We need a shelf that carries a gearmotor, shaft down, over a vertical screw. The motor is 36 mm across and weighs 0.39 kg. Its face has a centring boss 22 mm across and 2.5 mm high, and four M3 threads, 7 mm deep, on a 28 mm circle. The face sits 132 mm above the deck, and a coupling turns just below, up to 123 mm.

The shelf is held by an upright sheet 42 mm left of the motor's axis, with M4 screws 9 mm either side of centre and a 4 mm dowel between them, 128 mm above the deck. The motor twists the shelf with up to 1.6 N m in use, and with up to 2.6 N m if it stalls without its current limit, until a fuse trips. Its shaft must line up with the screw. There are 25 to make each year.

Alignment matters more than strength here. Even in a stall without the current limit, the four motor screws share 2.6 N m on a 14 mm radius, only about 46 N each. So I make a simple milled aluminium plate and put the care into the 22.1 mm bore that centres the motor's boss.

The plate is 8 mm thick. That leaves 2 mm of metal above and below the M4 threads in its end face, and 1 mm of air over the coupling. With 14 mm screws from below, 6 mm reaches into the motor's 7 mm threads.

It is 40 mm wide, 2 mm more than the motor on each side, with a rounded front. A dowel seat between the two M4 threads brings the plate back to the same place sideways after it has been taken off.

CAD program (build123d, mm):

```python
"""Motor plate. Its underside is z = 0, 124 mm above the deck; the screw's axis is x = y = 0."""

import math
from build123d import *

def sin(degrees):
    return math.sin(math.radians(degrees))


def cos(degrees):
    return math.cos(math.radians(degrees))


DOWN = (Align.CENTER, Align.CENTER, Align.MAX)
PITCH = {2: 0.4, 2.5: 0.45, 3: 0.5, 4: 0.7, 5: 0.8, 6: 1}  # ISO coarse threads
CORE = {2: 1.6, 2.5: 2.05, 3: 2.5, 4: 3.3, 5: 4.2, 6: 5}  # tap drills
LEAD_IN = 0.5
DOWEL_D = 4
DOWEL_SEAT = 6
PRESS = 0.02  # a seat in aluminium is so much under the ground part that is pressed into it
TOWER_X = 57
SHEET_T = 3
UPRIGHT_X = 12
WEB = UPRIGHT_X + SHEET_T - TOWER_X  # the web's face, from the screw's axis
WEB_SCREW_Y = 9
MOTOR_PLATE_T = 8
MOTOR_PLATE_W = 40
MOTOR_BOSS = (22, 2.5)
MOTOR_PCD = 28


def tapped(d, depth):
    """A blind thread and its deeper tap drill, at the current places."""
    Cylinder(d / 2, depth, align=DOWN, mode=Mode.SUBTRACT)
    Cylinder(CORE[d] / 2, depth + 3 * PITCH[d], align=DOWN, mode=Mode.SUBTRACT)


def on(origin, normal):
    """A place whose z points along the normal."""
    return Plane(origin=origin, z_dir=normal).location


def seat(d, depth=None):
    """Bores with a lead-in, at the current places."""
    CounterSinkHole(d / 2, d / 2 + LEAD_IN, depth, counter_sink_angle=90)


WEB_THREAD = 10


def web_holes(thickness):
    """Two M4 threads and a dowel hole in the end that lies on the upright."""
    with Locations(*[on((WEB, k * WEB_SCREW_Y, thickness / 2), (-1, 0, 0)) for k in (-1, 1)]):
        tapped(4, WEB_THREAD)
    with Locations(on((WEB, 0, thickness / 2), (-1, 0, 0))):
        seat(DOWEL_D - PRESS, DOWEL_SEAT)


def shelf_outline(width, nose, radius):
    """From the upright's web to a rounded nose beyond the screw's axis."""
    with BuildSketch() as outline:
        with Locations((WEB, 0)):
            Rectangle(nose - WEB, width, align=(Align.MIN, Align.CENTER))
        fillet(outline.vertices().group_by(Axis.X)[-1], radius)
    return outline.sketch


MOTOR_PLATE_OUTLINE = shelf_outline(MOTOR_PLATE_W, MOTOR_PLATE_W / 2, 12)
MOTOR_SCREWS = [(MOTOR_PCD / 2 * cos(a), MOTOR_PCD / 2 * sin(a)) for a in range(45, 360, 90)]
MOTOR_PILOT, MOTOR_SCREW_HOLE = MOTOR_BOSS[0] + 0.1, 3.2

with BuildPart() as plate:
    extrude(MOTOR_PLATE_OUTLINE, MOTOR_PLATE_T)
    with Locations((0, 0, MOTOR_PLATE_T)):
        seat(MOTOR_PILOT)
    with Locations(*MOTOR_SCREWS):
        Hole(MOTOR_SCREW_HOLE / 2)
    web_holes(MOTOR_PLATE_T)

result = plate.part
```
